In a toy car built from bricks on an 8 mm pitch, this connector joins a piece with a round hole to a piece with a cross-shaped bore, for example the tilting rear wing to its strut, and a child pushes it in and pulls it out by hand many times. Measured from the middle of the 0.2 mm gap between the two pieces, the round hole, 4.84 mm across, runs from 0.1 to 7.9 mm on one side, with a counterbore 6.2 mm wide and 0.8 mm deep at each end; the cross bore, drafted from 4.68 mm across with 1.78 mm arms at both mouths to 4.60 and 1.70 mm in its middle, runs from 0.1 to 7.9 mm on the other. It must stay in by itself under play loads of a few newtons, let the round-holed piece turn stiffly, and keep that grip for years indoors; 1.2 million are needed a year.

One end must snap and turn, the other must key. I mould both in one piece of acetal, which springs well and keeps its grip better than ABS.

The round end is 4.9 mm across, 0.06 mm over the hole. It is hollow, with a 3.3 mm bore, and slit 1.7 mm wide and 6.1 mm deep, so two arms can bend inward. Each arm has a lip, 5.5 mm over both, that springs into the far counterbore. The lips are ramped both ways, so a hand can also pull the pin out. A low rib under each lip keeps the arm bent in the hole and gives the stiff turning.

A collar 6 mm across and 0.7 mm thick sinks into the near counterbore and stops the pin from going through. The other end is a solid cross, 4.7 mm over 1.8 mm arms, which the bore grips by 0.06 mm on average: 0.02 mm at its mouths and 0.10 mm in its middle. It is 7.9 mm long, flush with the far face, and chamfered to find the bore.

CAD program (build123d, mm):

```python
"""Axle pin. A pin toward +z and a cross axle toward -z."""

from build123d import *

PITCH = 8
GAP = 0.2  # between neighbours
HOLE = SOCKET = 4.84  # pin hole
GRIP = 0.06
PIN_D = HOLE + GRIP
CBORE_H = 0.8
AXLE, ARM = 4.7, 1.8
PIN_L, PIN_BORE, COLLAR = 7.85, 3.3, (6, 1.4)  # friction pin
PIN_LIP, PIN_LIP_W, PIN_SLOT, PIN_SLOT_L = 5.5, 2.6, 1.7, 6.1  # its lips and the slit between their arms
PIN_RIB, PIN_RIB_L = 0.1, 1.4  # a rib under each lip bends its arm so far in the hole; the arms are drawn unbent
LOW = (Align.CENTER, Align.CENTER, Align.MIN)


def cross(less=0.0):
    """Section of a cross axle; with less = GRIP, of the bore that grips it."""
    with BuildSketch() as section:
        Rectangle(PITCH, ARM - less)
        Rectangle(ARM - less, PITCH)
        Circle((AXLE - less) / 2, mode=Mode.INTERSECT)
    return section.sketch


def turned(points):
    """A solid of revolution about z from its (radius, z) corners."""
    with BuildPart() as solid:
        with BuildSketch(Plane.XZ):
            Polygon(*points, align=None)
        revolve(axis=Axis.Z)
    return solid.part


def both_ways(half):
    """A (radius, z) outline and its mirror image below z = 0."""
    return half + [(r, -z) for r, z in reversed(half) if z]


def pin_end():
    """From the collar's underside, z = 0, up: a hollow friction shank, slit so that its two lips spring into the far counterbore.
    The lips are ramped both ways: a hand pushes the pin in and pulls it out."""
    root, r = PITCH - GAP / 2 - CBORE_H - 0.1, PIN_D / 2
    ramp, rib, quarter = PIN_LIP / 2 - r, HOLE / 2 + PIN_RIB, Rot(0, 0, 90)
    with BuildPart() as part:
        add(quarter * turned([(r - 0.2, root - PIN_RIB_L - 0.5), (rib, root - PIN_RIB_L), (rib, root + rib - r), (r + ramp, root + ramp),
                              (r + ramp, root + ramp + 0.05), (r - 0.2, PIN_L)]))
        Box(PITCH, PIN_LIP_W, 2 * PITCH, mode=Mode.INTERSECT)
        add(quarter * turned([(PIN_BORE / 2, 0), (COLLAR[0] / 2, 0), (COLLAR[0] / 2, COLLAR[1] / 2), (r, COLLAR[1] / 2), (r, PIN_L - 0.3), (r - 0.15, PIN_L), (PIN_BORE / 2, PIN_L)]))
        with BuildSketch(Plane.XZ):
            with Locations((0, PIN_L)):
                SlotOverall(2 * PIN_SLOT_L, PIN_SLOT, rotation=90)
        extrude(amount=PITCH / 2, both=True, mode=Mode.SUBTRACT)
    return part.part


def axle(studs):
    half = (studs * PITCH - GAP) / 2
    with BuildPart() as part:
        extrude(cross(), half, both=True)
        add(turned(both_ways([(0, half), (AXLE / 2 - 0.5, half), (AXLE / 2 + 0.5, half - 1)])), mode=Mode.INTERSECT)
    return part.part


with BuildPart() as part:
    add(axle(2))
    split(bisect_by=Plane.XY, keep=Keep.BOTTOM)
    add(pin_end())
    Cylinder(COLLAR[0] / 2, COLLAR[1] / 2, align=LOW)

result = part.part
```
